The toy's right shoe needs a bottom that closes it and places everything that turns in it. Measure from the floor and from the leg's ankle pin.

Five crosswise pins, each 2 mm across and 14 mm long, drop in from above: the front roller's 13 mm ahead and 5 mm up; a pawl's pivot 6.5 mm ahead and 10 mm up; the leg's at 0 and 20 mm up; the stay's 16 mm behind and 20 mm up; and the heel roller's 22 mm behind and 5 mm up. The rollers are 9 mm wide with 10 mm tyres, which touch the floor. Leg and stay foot are 9 mm wide too.

The upper meets the sole 5 mm above the floor on an outline 41 by 65 mm, with a 1.5 mm wall. From the middle of the leg's ankle pin the outline reaches 33 mm ahead and 15 mm inward, toward the other shoe. Its two screw bosses end 5.6 mm up and take 2.3 mm screws from below. One lies 23 mm ahead of that middle and 3 mm inward, the other 11 mm behind and 14 mm outward. The shoe may be pulled with 67 N. Yearly need: 100,000.

All five pins lie crosswise, so two lengthwise ribs can cradle them all. The ribs stand 9.9 mm apart at their tops and, through their draft, 9.5 mm at the floor, clear of the 9 mm rollers and leg. They are 1.7 mm thick at the top and 2.1 mm at the foot. Their tops step up and down so that each ends just over its pin. The cradles are open above and 2.1 mm wide, with flared mouths, so the pins drop in by hand and the upper shuts them in. A cross rib between the ankles ties the two tall parts together.

The tray is moulded in ABS with a 1.5 mm floor that rides 0.5 mm above the ground, so only the tyres touch. They come through openings 9.4 mm square. A low lip inside the upper's wall lines up the seam. The screw heads sit in 5 mm wells. Pulled off by its sole in line with the ankles, the shoe doesn't load its screws alike. The pull passes 11 mm inward of the line between them, so the sole pries on its outer edge, about 19 mm beyond that line, and this adds 67 × 11/19 = 39 N. Of the 106 N in all, the rear screw takes about 80 N. Under its 4.4 mm head that shears the 1.5 mm seat with 80/(π × 4.4 × 1.5) = 4 MPa, far below the 20 MPa or so that ABS bears.

The model, in CadQuery:

```python
"""Right sole. z runs up from the floor, y toward the heel and x outward; the middle of the leg's ankle pin is at x = 21, y = -4."""

import math
import cadquery as cq

WALL = 1.5
DRAFT = 1
RIB_DRAFT = 0.6
RUN = 0.2
CLOSE = 0.1
CLEAR_HOLE = 2.5
HEAD_WELL = 5
WELL_TUBE = 7.6
FAR = 60
SHOE_PLAN = [(22.5, -37), (13.5, -34.6), (8.4, -26.5), (7, -14), (6.4, 1.5), (6.6, 15), (10.6, 24.5), (19, 28), (29, 25.5), (38.5, 16.5), (45, 3.5), (47.5, -10), (45, -22), (38.5, -30.5), (31, -35.2)]
SHOE_SEAM_Z = 5
SOLE_Z = 0.5
SHOE_SCREWS, SHOE_SCREW_Z = [(18, -27), (35, 7)], 5.6
LEG_X = 21
LEG_WIDE = 9
LEG_Y = -4
STAY_Y = 12
ANKLE_Z = 20
PIN_D = 2
ANKLE_PIN_L = 14
ROLLER_Y = -17
HEEL_Y = 18
ROLLER_Z = 5
TYRE_D = 10
PAWL_Y = ROLLER_Y + 6.5
PAWL_Z = 10
SHOE_PINS = [(ROLLER_Y, ROLLER_Z), (PAWL_Y, PAWL_Z), (LEG_Y, ANKLE_Z), (STAY_Y, ANKLE_Z), (HEEL_Y, ROLLER_Z)]


def curve(points, z):
    """A closed smooth wire through (x, y) points at height z, in three stretches."""
    ring, third = [cq.Vector(x, y, z) for x, y in points], len(points) // 3
    whole = cq.Edge.makeSpline(ring, periodic=True, parameters=list(range(len(ring) + 1)))
    ways = [cq.Vector(whole._geomAdaptor().DN(k, 1)) for k in range(0, len(ring) + 1, third)]
    return cq.Wire.assembleEdges([
        cq.Edge.makeSpline((ring + ring)[k * third:(k + 1) * third + 1], tangents=ways[k:k + 2], parameters=list(range(third + 1)), scale=False)
        for k in range(3)
    ])


def grown(points, by):
    """The same clockwise corners, moved outward."""
    out = []
    for a, p, b in zip(points[-1:] + points[:-1], points, points[1:] + points[:1]):
        come = cq.Vector(p[0] - a[0], p[1] - a[1]).normalized()
        go = cq.Vector(b[0] - p[0], b[1] - p[1]).normalized()
        reach = by / (1 + come.dot(go))
        out.append((p[0] - (come.y + go.y) * reach, p[1] + (come.x + go.x) * reach))
    return out


def rib(x, y, wide, long, top):
    """An upright rib on the sole's floor, true to size at its top and widening downward by the draft."""
    bottom = SOLE_Z + 1
    spread = 2 * (top - bottom) * math.tan(math.radians(RIB_DRAFT))
    return (
        cq.Workplane("XY", origin=(x, y, bottom))
        .rect(wide + spread, long + spread)
        .workplane(offset=top - bottom)
        .rect(wide, long)
        .loft(ruled=True)
    )


def peg(at, d, top, bottom):
    """A round upright peg, d across at its top and widening downward by the draft."""
    long = top - bottom
    return cq.Solid.makeCone(d / 2 + long * math.tan(math.radians(DRAFT)), d / 2, long, cq.Vector(*at, bottom))


def stairs():
    """The side view of the sole's ribs: a tread just over each pin."""
    (y0, z0), (y1, z1), (y2, z2), (y3, _), (y4, z4) = [(y, z + PIN_D / 2 + CLOSE / 2) for y, z in SHOE_PINS]
    a, b, c = (y0 + y1) / 2 + 0.6, (y1 + y2) / 2 + 0.2, (y3 + y4) / 2 + 0.4
    return (
        cq.Workplane("YZ")
        .polyline([(-30, 0), (-30, z0), (a - 0.2, z0), (a, z1), (b - 0.2, z1), (b, z2), (c - 0.3, z2), (c, z4), (30, z4), (30, 0)])
        .close()
        .extrude(FAR)
    )


def sole_tray(inset=0, floor=0):
    rings = [(0.9, SOLE_Z + floor), (0.45, SOLE_Z + floor + 0.9), (0, SHOE_SEAM_Z)] if not inset else [(0.5, SOLE_Z + floor), (0, SHOE_SEAM_Z + 2)]
    return cq.Solid.makeLoft([curve(grown(SHOE_PLAN, -inset - less), z) for less, z in rings], True)


def make_right_sole():
    """Tray with ribs that cradle the pins of both rollers, the pawl and the ankles."""
    half = (PIN_D + CLOSE) / 2
    lip = grown(SHOE_PLAN, -WALL - 0.25)
    lip_top = grown(lip, -1.2 * math.tan(math.radians(5)))
    sole = (
        cq.Workplane(obj=sole_tray())
        .union(cq.Workplane(obj=cq.Solid.makeLoft([curve(lip, SHOE_SEAM_Z), curve(lip_top, SHOE_SEAM_Z + 1.2)], True)))
        .cut(cq.Workplane(obj=sole_tray(2.7, WALL)))
    )

    thick = 1.7
    middle = LEG_WIDE / 2 + 0.45 + thick / 2
    for way in (1, -1):
        side = rib(LEG_X + way * middle, (ROLLER_Y + HEEL_Y) / 2, thick, HEEL_Y - ROLLER_Y + 2 * 2.8, ANKLE_Z + 2)
        sole = sole.union(side.intersect(stairs()))
    sole = sole.union(rib(LEG_X, (LEG_Y + STAY_Y) / 2, LEG_WIDE + 2, 1.1, ANKLE_Z - 2))

    for at in SHOE_SCREWS:
        sole = sole.union(cq.Workplane(obj=peg(at, WELL_TUBE, SHOE_SCREW_Z, SOLE_Z + 1)))
    for at in SHOE_SCREWS:
        sole = sole.cut(cq.Workplane(obj=peg(at, HEAD_WELL, SHOE_SCREW_Z - WALL, -1)))
    sole = sole.cut(cq.Workplane("XY").pushPoints(SHOE_SCREWS).circle(CLEAR_HOLE / 2).extrude(10))

    round_r = half - 0.01
    for y, z in SHOE_PINS:
        cradle = (
            cq.Workplane("YZ", origin=(LEG_X - ANKLE_PIN_L / 2 - RUN, y, z))
            .moveTo(-half - 0.6, 1.9)
            .lineTo(-half, 0.7)
            .lineTo(-half, -half + round_r)
            .tangentArcPoint((-half + round_r, -half), relative=False)
            .lineTo(half - round_r, -half)
            .tangentArcPoint((half, -half + round_r), relative=False)
            .lineTo(half, 0.7)
            .lineTo(half + 0.6, 1.9)
            .close()
            .extrude(ANKLE_PIN_L + 2 * RUN)
        )
        sole = sole.cut(cradle)

    tyre_slots = (
        cq.Workplane("XY", origin=(0, 0, -1))
        .pushPoints([(LEG_X, ROLLER_Y), (LEG_X, HEEL_Y)])
        .rect(LEG_WIDE + 0.4, TYRE_D - 0.6)
        .extrude(SOLE_Z + WALL + 0.5 + 1)
    )
    return sole.cut(tyre_slots)


result = make_right_sole()
```
